The user of a small air cylinder pushes its threaded nose through a plate and locks it there. The fastener for that job is supplied with every cylinder, 6,000 a year.

- Nose thread M30x2, ending 14 mm ahead of the shoulder that the plate rests on.
- Plate up to 5 mm thick.
- The rod's thrust pulls the fastener against the plate with up to 1,131 N.
- Nothing may reach outside a 52 mm circle about the axis.
- An ordinary open spanner tightens it, and it shouldn't scrape the plate with its corners.
- Damp indoor air.

A standard M30 nut is 46 mm across its flats, so its corners can reach 53.1 mm and break the 52 mm circle. I make a hexagon of 40 mm, 46.2 mm across the corners, which still leaves 5 mm of wall beside the thread and takes a 41 mm spanner.

With a 5 mm plate, 9 mm of nose is left, so the nut is 8.5 mm thick. A round washer face, 36 mm across and 1.2 mm high, keeps the corners off the plate. It presses with about 1,131 / 282 = 4 MPa from the thrust.

The 30 mm hole is half the area of the hexagon, and turning it from bar would waste that steel. So the blank is cold formed and pierced in C10C, then tapped, with both ends of the hole countersunk, and nickel-plated against damp.

CAD program (CadQuery, mm):

```python
"""Mounting nut."""

from math import cos, radians, tan
import cadquery as cq

EDGE = 0.3  # broken edges
LEAD = 0.5  # rise of the hexagon's underside from its flats to its corners
MOUNT_D = 30
NUT_CHAMFER_ANGLE = 30
MOUNT_NUT_AF, MOUNT_NUT_T = 40, 8.5  # takes a 41 spanner
WASHER_FACE_D, WASHER_FACE_T = 36, 1.2


def half_section(*corners):
    """A sketch through (radius, z) corners, to be revolved about Z."""
    return cq.Workplane("XZ").polyline(corners).close()


def nut_outline(across, low, high, both):
    """The round outline that crowns a hexagon, on top or on both faces."""
    face, corner = across / 2, across / 2 / cos(radians(30))
    drop = (corner - face) * tan(radians(NUT_CHAMFER_ANGLE))
    return [(face, high), (corner, high - drop), (corner, low + (drop if both else LEAD)), (face, low)]


def thread_hole(diameter, length):
    """The half section of a nut's hole, countersunk at both ends."""
    hole = diameter / 2
    return half_section((0, 0), (hole + EDGE, 0), (hole, EDGE), (hole, length - EDGE), (hole + EDGE, length), (0, length))


crown = half_section(
    (0, MOUNT_NUT_T),
    *nut_outline(MOUNT_NUT_AF, WASHER_FACE_T, MOUNT_NUT_T, False),
    (WASHER_FACE_D / 2, WASHER_FACE_T),
    (WASHER_FACE_D / 2, 0),
    (0, 0),
).revolve(360, (0, 0, 0), (0, 1, 0))

nut = (
    cq.Workplane("XY")
    .polygon(6, MOUNT_NUT_AF / cos(radians(30)))
    .extrude(MOUNT_NUT_T)
    .intersect(crown)
    .cut(thread_hole(MOUNT_D, MOUNT_NUT_T).revolve(360, (0, 0, 0), (0, 1, 0)))
)

result = nut
```
